A friction pad on a hand-wound stage needs a steady, gentle push from an adjusting screw. This elastic part sits between the two.

1. It drops through an M4 thread with a 3.3 mm core and works inside it.
2. The pad below it has a flat back 3.2 mm across. Above it is the flat tip of an M4 set screw, pitch 0.7 mm.
3. Between pad and screw there is at most 2 mm of height.
4. The push should be 15 to 25 N after a little under half a turn of the key from first contact.
5. It sees room temperature, a trace of grease and no motion once set.

Half a turn of an M4 screw is only 0.35 mm, so the force has to build up over about 0.3 mm. In a hole 3.3 mm wide and 2 mm high, a solid rubber disc does this more simply than a wound spring.

The disc is polyurethane of 80 Shore A, 3 mm across and 1.5 mm thick, punched from strip. A squeeze of 0.3 mm takes 154 degrees of the key and shortens the disc by 20 %. The force is then estimated at 20 N, or 2.8 N/mm² over its 7.1 mm² face; this is to be tested.

At 3 mm it drops through the thread core. Squeezed, it swells until it about fills the hole, so turning the screw much further stiffens it quickly.

The part in OpenSCAD (millimetres):

```openscad
// Drag spring. At its free height: the drag screw squeezes it.

$fn = 96;

SPRING_D = 3;
SPRING_T = 1.5;

cylinder(d = SPRING_D, h = SPRING_T);
```
